At the front of a tracked vehicle, an idler wheel turns at up to 200 rpm on a fixed axle that overhangs an aluminium slide 19 mm thick. Take the slide's outer face as zero and measure outward. The slide has an M16 x 1.5 thread right through. The wheel's middle is at 42 mm. Its hub begins at 7 mm and holds a lip seal for a 20 mm shaft from 7 to 14 mm. Two 6002 bearings, 15 mm bore, with a spacer between them, fill 15 to 69 mm and are clamped from the outer end. When a stone jams the track, its two runs pull with 1,750 N together. Mud is constant. Make 60 a year, replaceable from outside.

Everything sits on one line, so the axle is turned from a single bar. An 18 mm M16 stud screws into the slide, 1 mm short of its far face. A 34 mm flange seats on the slide; two flats 30 mm apart take a spanner. The flange is 6 mm thick and ends 1 mm from the hub, which shields the seal.

Next come a 20 mm land for the lip and a 14.98 mm journal on which the bearings slide by hand. The journal ends at 68.5 mm, so a washer under an M6 end screw clamps the bearings and not the axle.

The weakest section is the 14 mm relief behind the thread. It reaches 3 mm into the slide, so if the flange carried nothing, it would see 1,750 x 45 / 269 = 293 MPa. Quenched and tempered 42CrMo4 yields at about 750 MPa, which leaves room for knocks.

CAD program (OpenSCAD, mm):

```openscad
// Idler axle.

$fn = 96;

PITCH = 1;      // M6, ISO 261 coarse
TAP_DRILL = 5;  // M6
LEAD = 0.5;     // lead-in chamfer on bores, spigots and shaft ends
TRACK_X = 226;
WHEEL_BEARING = [15, 20.4, 32, 9];
JOURNAL_PLAY = 0.02;
BEARING_IN = 18;
BEARING_REACH = BEARING_IN + WHEEL_BEARING[3];
WHEEL_SEAL = [20, 32, 7];
HULL_X = 150;
CARRIER_T = 12;
CARRIER_X = HULL_X + CARRIER_T;
IDLER_FLANGE = [34, 6, 30];  // diameter, thickness, width across flats
AXLE_THREAD = 16;            // M16 fine
STUD_RELIEF = [14, 3];       // diameter and width of the relief under the stud's shoulder
END_TAP = 17;
SLIDE_T = 19;
STRIP_T = 3;
SLIDE_X = CARRIER_X + STRIP_T;
END_DRAW = 0.5;  // shafts and axles end short, so that the end screw clamps what sits on them
eps = 0.01;

function drilled_depth(depth) = depth + 3 * PITCH;

// The room of a blind tapped hole below z = 0, with the drill's run-on and point.
module tapped(d, depth) {
    core = TAP_DRILL / 2;
    deep = drilled_depth(depth);
    rotate_extrude()
        polygon([
            [0, eps], [0, -deep - 0.6 * core], [core, -deep],
            [core, -depth], [d / 2, -depth], [d / 2, eps]
        ]);
}

// Half section of a threaded end below z = 0, from its tip to the relief under the shoulder.
function stud_end(d, length, neck, width) = [
    [0, -length], [neck / 2, -length], [d / 2, (d - neck) / 2 - length],
    [d / 2, -width], [neck / 2, -width], [neck / 2, 0]
];

foot = SLIDE_X + SLIDE_T;
stud = SLIDE_T - 1;

shoulder = TRACK_X - BEARING_REACH - foot;
end = TRACK_X + BEARING_REACH - foot - END_DRAW;
journal = (WHEEL_BEARING[0] - JOURNAL_PLAY) / 2;
land = WHEEL_SEAL[0] / 2;
d = IDLER_FLANGE[0];
t = IDLER_FLANGE[1];
flats = IDLER_FLANGE[2];

difference() {
    intersection() {
        rotate_extrude()
            polygon(concat(
                stud_end(AXLE_THREAD, stud, STUD_RELIEF[0], STUD_RELIEF[1]),
                [
                    [d / 2, 0], [d / 2, t],
                    [land, t], [land, shoulder - 1.5], [land - LEAD, shoulder],
                    [journal, shoulder], [journal, end - 1], [journal - LEAD, end], [0, end]
                ]
            ));
        cube([flats, 2 * d, 4 * end], center = true);
    }
    translate([0, 0, end])
        tapped(6, END_TAP);
}
```
